In a manipulator's gimbal, a 6004 ball bearing (20 x 42 x 12 mm) sits in each ear of a yoke. Its end float must be taken out from outside, by an adjustment that reaches only the outer ring.

Requirements, measured from the bearing's outer face:
- The bore outside the bearing is 44 mm in diameter. Its step lies 0.5 mm further in than that face, so the outer ring stands proud of it.
- A cap closes it; the cap's inner face lies 9 mm out. Some of that must stay free for adjustment.
- Four M4 screws come through the cap on a 30 mm circle and push inward.
- The outer ring may be touched only outside 36 mm diameter. The inner ring turns, flush with the outer one.
- End load from the leaning leg: under 100 N, plus the screws' preload.
- Six a year.

The screws push on a 30 mm circle, but the bearing may be touched only outside 36 mm. Something stiff has to carry the force outward: a plain steel disc, turned and parted from C45 bar.

It is 7 mm thick, which leaves 2 mm to the cap for adjustment. A recess of 36 mm diameter and 1.5 mm depth faces the bearing, so only the rim bears on the outer ring and the turning inner ring stays clear. Behind the recess 5.5 mm of steel remain, and the screws press only 3 mm inside the rim's edge, so the disc hardly bends.

The outside is 43.8 mm, loose in the 44 mm bore. The disc must be free to follow the four screws; the bearing's own seat does the centring.

The part in CadQuery (millimetres):

```python
"""Thrust disc. The preload screws press its rim on the outer ring; its recess clears the inner ring.
z = 0 on the face that the screws push; the rim meets the bearing at z = 7, so z runs inward"""

import cadquery as cq

EDGE = 0.5  # lead-in chamfer
LOOSE = 0.2  # round a spacer, cap or disc that locates nothing
GIMBAL_OUTER = 36
CAP_REGISTER_D = 44
THRUST_T = 7
THRUST_RECESS = 1.5

result = (
    cq.Workplane("XY")
    .circle((CAP_REGISTER_D - LOOSE) / 2)
    .extrude(THRUST_T)
    .edges("%CIRCLE")
    .chamfer(EDGE)
    .faces(">Z")
    .workplane()
    .hole(GIMBAL_OUTER, THRUST_RECESS)
)
```
